This collar closes the rod end of a 125 mm air cylinder and guides its 36 mm rod. From the tube's end, its seat is 128 mm in diameter and 20 mm deep, a retaining ring backs it at 9 mm, a 7 mm air hole enters the side at 24.5 mm, and the piston must stop at 39 mm against a rubber ring 76 mm across and 3 mm thick; the collar also houses a bronze bush 40 mm across and 14 mm long, a 36 × 46 × 7 mm rod seal and an O-ring of 124 × 2.5 mm. It takes 12 kN outwards at the 1 MPa limit, in room air, and 400 are made a year.

The rubber ring needs a shallow recess to locate it. Sunk 1 mm, it stands 2 mm proud, so the collar is 39 − 9 − 2 = 28 mm thick.

Only the first 10.8 mm fills the 128 mm seat, 0.2 mm short of its floor so that the retaining ring can enter its groove. Beyond that the collar drops to 112 mm, which leaves a ring-shaped space of at least 6.5 mm to lead air from the side hole. The step carries 12 kN over a 352 mm circumference; with a lever of 8 mm at most, that is about 14 MPa.

The bush sits on the piston side and the seal near the outer face. The O-ring groove, 124.2 mm at its root, squeezes the 2.5 mm cord by 24%.

It is turned from 6061 bar. Cover seat, bush seat and seal groove are cut in one chucking, so the rod runs true to the bore.

The part in CadQuery (millimetres):

```python
"""Rod collar. Z = 0 is its outer face, 9 mm inside the tube's end; +Z runs toward the piston."""

import cadquery as cq

EDGE = 0.5  # lead-in and edge break of turned pieces
STROKE = 85  # the piston's travel between the rubber rings at its two ends
TUBE_L = 183
SEAT_D, SEAT_DEEP = 128, 20  # seats of the end covers
CLIP_Z = 5
CLIP_T = 4
COVER_Z = CLIP_Z + CLIP_T
COVER_END_PLAY = 0.2  # lets the retaining ring into its groove; the air holds the cover on the ring
COVER_D, COVER_LAND = SEAT_D - 0.1, SEAT_DEEP - COVER_Z - COVER_END_PLAY
COVER_BOSS_D = 112  # the ring round it leads the air from the port
COVER_RING = 124
COVER_GROOVE = (COVER_RING + 0.2, 3.7, 3.4)  # root, from, width
BUMPER_D = 76
BUMPER_T = 3
BUMPER_SUNK = 1
PISTON_T = 34
REAR_T = 14
PISTON_OPEN_Z = COVER_Z + REAR_T - BUMPER_SUNK + BUMPER_T
COLLAR_T = TUBE_L - COVER_Z - (PISTON_OPEN_Z + PISTON_T + STROKE) - BUMPER_T + BUMPER_SUNK
ROD_D = 36
ROD_BUSH_D, ROD_BUSH_L = 40, 14
ROD_SEAL_D, ROD_SEAL_H = 46, 7
ROD_SEAL_GROOVE = (ROD_SEAL_D, 2.5, ROD_SEAL_H + 0.3)
BUMPER_SEAT_D = BUMPER_D + 0.4


def groove(root, z, width, to):
    """The ring that cuts a groove from its root diameter out, or in, to another diameter."""
    return cq.Workplane("XY", origin=(0, 0, z)).circle(max(root, to) / 2).circle(min(root, to) / 2).extrude(width)


# land and boss
collar = (
    cq.Workplane("XY")
    .circle(COVER_D / 2)
    .extrude(COVER_LAND)
    .faces(">Z")
    .edges()
    .chamfer(0.3)
    .faces(">Z")
    .workplane()
    .circle(COVER_BOSS_D / 2)
    .extrude(COLLAR_T - COVER_LAND)
    .faces(">Z")
    .edges()
    .chamfer(EDGE)
)

# bumper seat
collar = (
    collar.faces(">Z")
    .workplane()
    .hole(BUMPER_SEAT_D, BUMPER_SUNK)
    .faces(">Z")
    .edges(cq.selectors.RadiusNthSelector(0))
    .chamfer(0.3)
)

# bush seat
collar = (
    collar.faces(">Z")
    .workplane()
    .hole(ROD_BUSH_D, BUMPER_SUNK + ROD_BUSH_L)
    .edges(cq.selectors.RadiusNthSelector(0))
    .edges(">Z")
    .chamfer(EDGE)
)

# rod bore, and the edges of the outer face
collar = collar.faces(">Z").workplane().hole(ROD_D + 0.5).faces("<Z").edges().chamfer(EDGE)

collar = collar.cut(groove(*COVER_GROOVE, SEAT_D)).cut(groove(*ROD_SEAL_GROOVE, ROD_D))

result = collar
```
